A packaging cell has large open windows between its posts, through which people watch and reach the robots. Its upper corners need stiffening.
- The post is 101.6 mm square stainless box. The rail above the window is box 76.2 wide, centred on the post, and its underside is level.
- The part joins the post's face to the rail's underside, on their common middle plane.
- Keep the window open: no further than 400 mm along the rail from the post, and 280 mm down the post from the rail.
- A 1 kN sideways push on the frame's top brings about 1.2 kN along the part, either way.
- No ledge that holds crumbs, no open ends.
- 48 are needed a year.

A straight strut across the corner is the least that stops the post and rail from folding. It is 50.8 mm square stainless box with a 3.175 mm wall, sawn with a mitre at each end, so that the welds close both.

The middle line is 370 mm long and rises at 35° from level. It meets the rail 303 mm from the post, and the post 212 mm below the rail. With the width of the mitred ends the strut reaches 347 and 243 mm, inside the window's limits. The flat slope takes more of the rail than of the post, which keeps the window's height.

At 50.8 mm it is 12.7 mm narrower than the rail on each side, enough room for a fillet weld. The section is about 600 mm², so 1.2 kN is only 2 MPa: size and wall serve stiffness and welding, not strength.

The part in CadQuery (millimetres):

```python
"""Knee brace."""

import math
import cadquery as cq

BEARER = 50.8
KNEE = (370, 35)
BRACE_WALL, BRACE_CORNER = 3.175, 5


def box_section(w, h, length, wall, corner):
    outer = cq.Workplane("YZ").rect(w, h).extrude(length, both=True).edges("|X").fillet(corner)
    inner = (
        cq.Workplane("YZ")
        .rect(w - 2 * wall, h - 2 * wall)
        .extrude(length, both=True)
        .edges("|X")
        .fillet(corner - wall)
    )
    return outer.cut(inner)


def brace(length, slope):
    """Mitred to the post at -x and to the rail at +x; the origin is the strut's middle, and +y is its lower side, toward the window."""
    at_post, at_rail = BEARER / 2 * math.tan(math.radians(slope)), BEARER / 2 / math.tan(math.radians(slope))
    side_view = [
        (-length / 2 + at_post, -BEARER / 2),
        (length / 2 - at_rail, -BEARER / 2),
        (length / 2 + at_rail, BEARER / 2),
        (-length / 2 - at_post, BEARER / 2),
    ]
    mitred = cq.Workplane("XY").polyline(side_view).close().extrude(BEARER, both=True)
    return box_section(BEARER, BEARER, length, BRACE_WALL, BRACE_CORNER).intersect(mitred)


result = brace(*KNEE)
```
